We need the moving table of a piezo stage, as light as possible; it carries 1 kg. Datum: centre of the stage's base, z up, mm. It travels 0.06 toward -y.
- Mounts on top, z 16: six M4, rows 50 apart, pitch 25; six M3, rows 32, pitch 16; 6 deep.
- Frame window: 62.5×60, R3.5. Tongues 25 wide reach in to y ±25; under the front one, below z 14, a bay 22 wide runs to y -37.65.
- Hinge bars: 55.4×5.6 at x ±18.4, seats z 9, M2s at y ±12 and ±24.9. At y ±20.4 each bar has posts 4 wide, x ±17.6 to ±21.2, that rise to z 13. From these, leaves 0.75 thick run outward, z 3–13; from x ±29 on they rise to z 15.5.
- Actuator: Ø11, on x 0, z 8. It presses 600 N on a Ø6 pad whose back lies at y -33, with a Ø2.96×2 stem.
- Springs: Ø7, x ±9.5, z 8, free length 20.4, pressing 141 N each on y 21; Ø3.8 sleeves, with Ø7×1.5 heads at the front, run through them to y 25.
- Probe: reads a bare face at x -21, y -29.5.
- Cover below: z 1.5.

Low mass and many small threads point to 7075-T6, milled from both sides. The plan is 61.5 × 59 mm, 0.5 mm clear of the window, with a notch round each tongue.

The pad lies in front of the table's own edge, so a nose 21 mm wide reaches under the front tongue. Its end wall is 4.5 mm thick and spans the 12 mm actuator channel. With 600 N in the middle and the Ø3 stem hole taken off, bending is 600 × 12 / 4 / (8.5 × 4.5² / 6) = 63 MPa, far below the alloy's 503.

The channel leaves a 2 mm roof, and is open above in the nose. Beside it a bay takes springs and sleeves at their free length, so they can be laid in unpressed; they push on a 3.5 mm wall with Ø4.8 holes for the sleeves. The bars lie in slots with 0.1 mm of play and a lead-in. The mounting face stands 0.5 mm above the rest, so only that face needs to be flat for the customer's mount.

The model, in CadQuery:

```python
"""Table."""

import math
import cadquery as cq

AXIS_Z = 8  # actuator, probe and the middle of the leaves lie at one height
THREADS = {2: (1.6, 0.4), 3: (2.5, 0.5), 4: (3.3, 0.7)}  # thread: tap drill, pitch
M2_TAP = 4
M2_DRILL = 5.2
LEAD_IN, POCKET_R = 0.3, 1.5
FRAME_H = 15.5
SLIT = 0.5  # frame and table are milled apart, for want of wire EDM
ROOF_Z = 14  # ceiling over the actuator
TABLE_W, TABLE_L, TABLE_H, TABLE_R = 61.5, 59, 16, 3
TABLE_Z = 2  # underside
NOTCH_W, NOTCH_DEPTH, NOTCH_R = 26, 5, 2.5
HORN_R = 0.5  # corners at the mouth of each notch
DECK_W, DECK_INSET, SCALLOP_R = 60, 0.5, 3  # the raised mounting face
LOAD_HOLES = {4: (50, 25, 4.6), 3: (32, 16, 3.5)}  # thread: between the rows, pitch in a row, countersink
LOAD_TAP, LOAD_DRILL = 6, 8.2
CHANNEL_W, CHANNEL_R = 12, 2.5
NOSE_W, NOSE_WALL, NOSE_R = 21, 4.5, 2  # takes the thrust, under the front tongue
NOSE_Z = ROOF_Z - SLIT
HINGE_Y, LEAF_OUT, LEAF_SHOWN, LEAF_SLOT_W = 20.4, 34.5, 5.5, 1.5
LEAF_T, LEAF_L, LEAF_H, LEAF_ROOT = 0.75, 11.5, 10, 32.7  # straight at 0; 0.4 N/um each; 115 MPa at full stroke, 290 at the stop
LEAF_ROOM_W, LEAF_ROOM_R, LEAF_GAP = 3.2, 0.4, 0.3
FOOT_W = 5.6
FOOT_PITCH = 9
FOOT_Z1 = 9
BAR_SCREW_Y = 12
POST_W = 4
POST_T = 3.6
POST_ROOM_L = 5
POST_ROOM_R = 1.6
FOOT_FIT = 0.1
FOOT_L = FOOT_PITCH + FOOT_W
BAR_L = 2 * HINGE_Y + FOOT_L
HINGE_X = LEAF_ROOT - LEAF_L / 2
FOOT_X = (LEAF_L + FOOT_W) / 2
HINGE_Z1 = AXIS_Z + LEAF_H / 2
HINGE_ROOM_Z = HINGE_Z1 + LEAF_GAP
SEAT_T = 1.5
SEAT_WALL_Y = 29.5
BASE_Y = SEAT_WALL_Y - SEAT_T
STACK_L = 54
BASE_T = 2
HEAD_T = 3
ACTUATOR_L = BASE_T + STACK_L + HEAD_T
TIP_T = 1
PAD_T = 1
STEM_D = 3
HEAD_Y = BASE_Y - ACTUATOR_L
CHANNEL_END = HEAD_Y - TIP_T - PAD_T
NOSE_END = CHANNEL_END - NOSE_WALL
SPRING_PITCH = 19
SPRING_D = 7
SPRING_FREE = 20.4
SPRING_WALL, SPRING_PLAY, SPRING_ROOM_Z, SPRING_RELIEF_L = 3.5, 0.5, 12, 4
SLEEVE_D = 3.8
SLEEVE_HEAD_T = 1.5
TONGUE_Y = TABLE_L / 2 - NOTCH_DEPTH + SLIT
SPRING_END = TONGUE_Y - SLIT - SPRING_WALL
HINGE_ROWS = (HINGE_Y, -HINGE_Y)
HINGES = [(side, y) for side in (1, -1) for y in HINGE_ROWS]
INNER_FEET = [cq.Location((side * (HINGE_X - FOOT_X), y, 0), (0, 0, 1), 90 - 90 * side) for side, y in HINGES]


def pair(pitch, y, x=0):
    """Two places, a pitch apart along x."""
    return [(x + pitch / 2, y), (x - pitch / 2, y)]


def bar_holes():
    """In a hinge's bar, clear of the table's M3 holes."""
    end = HINGE_Y + FOOT_PITCH / 2
    return [(-FOOT_X, y) for y in (end, BAR_SCREW_Y, -BAR_SCREW_Y, -end)]


def hinge_screws(holes):
    """Where these holes of both hinges lie in the stage."""
    return [(side * (HINGE_X + x), y) for side in (1, -1) for x, y in holes]


def load_holes(d):
    rows, pitch, _ = LOAD_HOLES[d]
    return [place for k in (1, 0, -1) for place in pair(rows, k * pitch)]


def below(z):
    """A plane at height z that faces down, with x as in the product and y reversed."""
    return cq.Plane(origin=(0, 0, z), xDir=(1, 0, 0), normal=(0, 0, -1))


def round_corners(body, where, radius):
    """Fillets the upright edges of a body that lie at the given (|x|, |y|)."""
    return (
        body.edges("|Z")
        .filter(lambda e: math.dist((abs(e.Center().x), abs(e.Center().y)), where) < 0.01)
        .fillet(radius)
    )


def tapped_hole(d=2, tapped=M2_TAP, drilled=M2_DRILL, mouth=None):
    """The room of a blind tapped hole, from z = 0 down."""
    core = THREADS[d][0] / 2
    point = core / math.tan(math.radians(59))
    rim = [(mouth / 2, 0), (d / 2, (d - mouth) / 2)] if mouth else [(d / 2, 0)]
    profile = [(0, 0), *rim, (d / 2, -tapped), (core, -tapped), (core, -drilled), (0, -drilled - point)]
    return cq.Workplane("XZ").polyline(profile).close().revolve(360, (0, 0, 0), (0, 1, 0)).val()


def notched_plate(width, z0, z1, inset=0):
    """The table from z0 to z1, with a notch in each end; inset moves the ends and notches inward."""
    length, notch = TABLE_L - 2 * inset, NOTCH_W + 2 * inset
    base = cq.Workplane("XY", origin=(0, 0, z0))
    notches = (
        base.pushPoints([(0, length / 2), (0, -length / 2)])
        .rect(notch, 2 * NOTCH_DEPTH)
        .extrude(z1 - z0)
        .edges("|Z")
        .fillet(NOTCH_R + inset)
    )
    plate = (
        cq.Workplane("XY", origin=(0, 0, z0))
        .rect(width, length)
        .extrude(z1 - z0)
        .edges("|Z")
        .fillet(TABLE_R - inset)
        .cut(notches)
    )
    return round_corners(plate, (notch / 2, length / 2), HORN_R)


def lower_plate():
    """The table under the front tongue: the nose stands in place of the front notch."""
    front, height = TABLE_L / 2, NOSE_Z - TABLE_Z
    filling = (
        cq.Workplane("XY", origin=(0, NOTCH_DEPTH - front, TABLE_Z))
        .rect(NOTCH_W + 2 * NOTCH_R, 2 * NOTCH_DEPTH)
        .extrude(height)
    )
    nose = cq.Workplane("XY", origin=(0, NOSE_END / 2, TABLE_Z)).rect(NOSE_W, -NOSE_END).extrude(height)
    plate = notched_plate(TABLE_W, TABLE_Z, NOSE_Z).union(filling).union(nose)
    plate = round_corners(plate, (NOSE_W / 2, front), NOTCH_R)
    return round_corners(plate, (NOSE_W / 2, -NOSE_END), NOSE_R)


def deck():
    scallops = (
        cq.Workplane("XY", origin=(0, 0, FRAME_H))
        .rarray(DECK_W, 2 * HINGE_Y, 2, 2)
        .circle(SCALLOP_R)
        .extrude(TABLE_H - FRAME_H)
    )
    return notched_plate(DECK_W, FRAME_H, TABLE_H, DECK_INSET).cut(scallops)


def pocket(x0, x1, y0, y1, height, radius=POCKET_R):
    return (
        cq.Workplane("XY", origin=((x0 + x1) / 2, (y0 + y1) / 2, 0))
        .rect(x1 - x0, y1 - y0)
        .extrude(height)
        .edges("|Z")
        .fillet(radius)
    )


def bar_slots(z, grow=0):
    """Outlines of the slots in the table, at height z."""
    return (
        cq.Workplane("XY", origin=(0, 0, z))
        .pushPoints(pair(2 * (HINGE_X - FOOT_X), 0))
        .slot2D(BAR_L + 2 * FOOT_FIT + 2 * grow, FOOT_W + FOOT_FIT + 2 * grow, 90)
    )


def leaf_room(reach=LEAF_L + FOOT_W / 2):
    """Room for a hinge's post and for its leaf, which lies toward +x, as far as reach from the foot's middle."""
    back, side = FOOT_W / 2 - POST_T - LEAF_GAP, POST_W / 2 + LEAF_GAP
    leaf = cq.Workplane("XY", origin=(reach / 2, 0, 0)).rect(reach, LEAF_ROOM_W).extrude(HINGE_ROOM_Z)
    return (
        pocket(back, back + POST_ROOM_L, -side, side, HINGE_ROOM_Z, POST_ROOM_R)
        .union(leaf)
        .edges("|Z")
        .filter(
            lambda e: 0 < e.Center().x < back + POST_ROOM_L
            and abs(abs(e.Center().y) - LEAF_ROOM_W / 2) < 0.01
        )
        .fillet(LEAF_ROOM_R)
        .val()
    )


def leaf_slots():
    """The four slots in which the leaves' top edges stand."""
    return (
        cq.Workplane("XY")
        .rarray(2 * LEAF_OUT - LEAF_SHOWN, 2 * HINGE_Y, 2, 2)
        .slot2D(LEAF_SHOWN + LEAF_SLOT_W - LEAF_T, LEAF_SLOT_W)
        .extrude(TABLE_H)
    )


def spring_rooms():
    """In the table: a bay in which spring and sleeve lie at their free length, and a wider end that leaves the springs a flat seat."""
    half = (SPRING_PITCH + SPRING_D) / 2
    front = SPRING_END - SPRING_FREE - SLEEVE_HEAD_T - POCKET_R - SPRING_PLAY
    return [pocket(-half - SPRING_PLAY, half + SPRING_PLAY, front, SPRING_END, SPRING_ROOM_Z),
            pocket(-half - POCKET_R, half + POCKET_R, SPRING_END - SPRING_RELIEF_L, SPRING_END, SPRING_ROOM_Z)]


def channel():
    return pocket(-CHANNEL_W / 2, CHANNEL_W / 2, CHANNEL_END, TABLE_L / 2, ROOF_Z, CHANNEL_R)


table = (
    lower_plate()
    .union(notched_plate(TABLE_W, NOSE_Z, FRAME_H))
    .union(deck())
    .cut(channel())
)

# bay of the preload springs, and holes that clear their sleeves
for room in spring_rooms():
    table = table.cut(room)
table = table.cut(
    cq.Workplane("XZ", origin=(0, TABLE_L / 2, 0))
    .pushPoints(pair(SPRING_PITCH, AXIS_Z))
    .circle(SLEEVE_D / 2 + SPRING_PLAY)
    .extrude(TABLE_L / 2 - SPRING_END)
)

# slots for the hinges' bars
table = table.cut(bar_slots(0).extrude(FOOT_Z1))
table = table.cut(bar_slots(TABLE_Z, LEAD_IN).extrude(LEAD_IN, taper=45))
table = table.cut(cq.Workplane("XY").pushPoints(INNER_FEET).eachpoint(leaf_room(), True))
table = table.cut(leaf_slots())
table = table.cut(
    cq.Workplane(below(FOOT_Z1)).pushPoints(hinge_screws(bar_holes())).eachpoint(tapped_hole(), True)
)

# M4 and M3 holes for the load
for d, (_, _, mouth) in LOAD_HOLES.items():
    table = table.cut(
        cq.Workplane("XY", origin=(0, 0, TABLE_H))
        .pushPoints(load_holes(d))
        .eachpoint(tapped_hole(d, LOAD_TAP, LOAD_DRILL, mouth), True)
    )

# seat of the contact pad
table = table.cut(
    cq.Workplane("XZ", origin=(0, NOSE_END, AXIS_Z)).circle(STEM_D / 2).extrude(-(NOSE_WALL + 1))
)

result = table
```
